This is one blade of a two-blade rotor that turns anticlockwise seen from above, sweeps about 1,375 mm and spins at up to 2,500 rpm. It pivots on a 12 mm sleeve parallel to the shaft and 42 mm from it, between two 28 mm thrust washers that stand 14 mm apart. A ring on the hub, round the shaft, reaches to 19 mm from the pivot. In flight the blade swings out by itself. For transport it folds up to 115° either way, held by friction on the washers. Each rotor lifts 125 N in hover and 312 N at worst. Rain, spray, grit and sun act on it. A machine carries eight, so 240,000 are made a year.

A twisted blade in these numbers has to be moulded. PA6-GF30 is tough, but less stiff than a carbon-filled grade, so the aerofoil stays about 6 mm thick out to 433 mm from the pivot. It is thickest near the quarter chord, where the lift acts, so that lift hardly twists it. Chord falls from 85 to 42 mm at the tip and pitch from 20° to 7°.

The blade weighs about 0.24 kg, centred 0.32 m from the shaft. At 2,500 rpm it pulls with 0.24 x 0.32 x 262² = 5.3 kN. The 32 mm eye has about 214 mm² of section beside its hole, so the mean stress is 25 MPa.

The 14 mm root runs out into the aerofoil without a step. Flutes 3 mm wide core it from below, so the thick root cools without voids. The parting line follows the twist through both edges. Flutter is still to be tested.

The part in CadQuery (millimetres):

```python
"""Blade CCW."""

import math
import cadquery as cq

SIDES = (1, -1)
MOULD_DRAFT = 1
PIVOT_SLEEVE_D = 12
WASHER_D = 28
BLADE_ROOT_D = 32
BLADE_ROOT_T = 14
BLADE_ROWS = [(2, 14, 28, 13.2, 12, 0), (20, 14.5, 28.5, 13.2, 10, 3), (62, 19, 46, 10.3, 2.6, 17), (115, 28, 73, 6.6, 1, 20), (168, 33, 85, 6.3, 1, 18), (221, 33, 85, 6.3, 1, 16),
              (274, 32, 82, 6.2, 1, 14), (327, 31, 77, 6.2, 1, 12.5), (380, 30, 72, 6.2, 1, 11), (433, 28, 66, 6.1, 1, 10), (486, 26, 60, 5.7, 1, 9), (539, 24, 54, 4.8, 1, 8),
              (592, 22, 48, 3.6, 1, 7.5), (645, 20, 42, 2.5, 1, 7)]
AEROFOIL = [(0, 0), (0.035, 0.66), (0.12, 0.95), (0.29, 1), (0.53, 0.72), (0.8, 0.22), (1, 0)]  # shares of the chord and of the thickness
FLUTE_W, FLUTE_FLOOR, EYE_FLUTE_R = 3, 2.9, 11
BLADE_FLUTES = [((7.5, 8.2, FLUTE_FLOOR), (118, 18.5, 7.2)), ((12, 0, FLUTE_FLOOR), (122, 11, 4.4)), ((7.5, -8.4, FLUTE_FLOOR), (116, 1.8, 0.8)), ((22, -11.8, -1.4), (92, -8.4, -1.8))]


def tan(degrees):
    return math.tan(math.radians(degrees))


def turned(profile):
    """Revolves (radius, z) corners about an upright axis."""
    return cq.Workplane("XZ").polyline(profile).close().revolve(360, (0, 0, 0), (0, 1, 0))


def blade_section(k, sense):
    """Points of the upper and of the lower face from the leading edge back: a cambered aerofoil, thickest at the quarter chord so that lift hardly twists it."""
    x, lead, chord, thick, land, pitch = BLADE_ROWS[k]
    faces = ([], [])
    for t, share in AEROFOIL:
        ahead = lead - t * chord
        half = land / 2 + (thick - land) * share / 2
        middle = ahead * math.sin(math.radians(pitch)) + 0.14 * (chord - BLADE_ROWS[0][2]) * t * (1 - t)
        for face, side in zip(faces, SIDES):
            face.append(cq.Vector(x, sense * ahead * math.cos(math.radians(pitch)), middle + side * half))
    return faces


def blade_edge(a, b, out):
    """The rounded edge between the two faces."""
    return cq.Edge.makeSpline([a, (a + b) * 0.5 + out * ((a - b).Length / 12), b])


sense = 1

sections = []
for k in range(len(BLADE_ROWS)):
    upper, lower = blade_section(k, sense)
    skins = [cq.Edge.makeSpline(face, parameters=[0, 0.07, 0.18, 0.36, 0.58, 0.81, 1]) for face in (upper, lower)]
    sections.append(cq.Wire.assembleEdges([
        skins[0],
        blade_edge(upper[-1], lower[-1], cq.Vector(0, -sense, 0)),
        skins[1],
        blade_edge(lower[0], upper[0], cq.Vector(0, sense, 0)),
    ]))

r, face = BLADE_ROOT_D / 2, BLADE_ROOT_T / 2
wing = cq.Workplane(obj=cq.Solid.makeLoft(sections))
wing = wing.union(turned([(0, -face), (WASHER_D / 2, -face), (r - 0.1, 1.5 - face), (r, 0), (r - 0.1, face - 1.5), (WASHER_D / 2, face), (0, face)]))

# drafted flat on the inner end of the root
flat, lean = 0.3 - r, BLADE_ROOT_T * tan(MOULD_DRAFT)
wing = wing.cut(
    cq.Workplane("XZ")
    .polyline([(flat, 0), (flat + lean, BLADE_ROOT_T), (-r - 1, BLADE_ROOT_T), (-r - 1, -BLADE_ROOT_T), (flat + lean, -BLADE_ROOT_T)])
    .close()
    .extrude(BLADE_ROOT_D, both=True)
)

# pivot hole, widening from the middle to both faces
bore = (PIVOT_SLEEVE_D + 0.15) / 2
rim = bore + face * tan(0.55)
wing = wing.cut(turned([(0, -face), (rim, -face), (bore, 0), (rim, face), (0, face)]))

mouth, floor = FLUTE_W / 2 + 0.1, FLUTE_W / 2 - 0.2
wing = wing.cut(turned([(EYE_FLUTE_R - mouth, -face), (EYE_FLUTE_R + mouth, -face), (EYE_FLUTE_R + floor, FLUTE_FLOOR - 0.3), (EYE_FLUTE_R - floor, FLUTE_FLOOR - 0.3)]))

depth = BLADE_ROOT_T + 2
spread = depth * tan(MOULD_DRAFT)
for ends in BLADE_FLUTES:
    start, end = (cq.Vector(x, sense * y, z) for x, y, z in ends)
    length = (end - start).Length
    way = (end - start).normalized()
    # drawn at the wide lower end, narrowing upwards
    slot = (
        cq.Sketch()
        .push([((length - FLUTE_W / 2) / 2, 0)])
        .rect(length + FLUTE_W / 2 + 2 * spread, FLUTE_W + 2 * spread)
        .reset()
        .vertices()
        .fillet(1 + spread)
    )
    flute = (
        cq.Workplane(cq.Plane((start.x, start.y, face - depth), (way.x, way.y, 0), (0, 0, 1)))
        .placeSketch(slot)
        .extrude(depth, taper=MOULD_DRAFT)
    )
    # the sloping floor runs from start to end
    above = cq.Workplane(cq.Plane(start, way, cq.Vector(0, 0, 1) - way * way.z)).box(
        4 * length, 4 * FLUTE_W, 2 * BLADE_ROOT_T, centered=(True, True, False)
    )
    wing = wing.cut(flute.cut(above))

result = wing
```
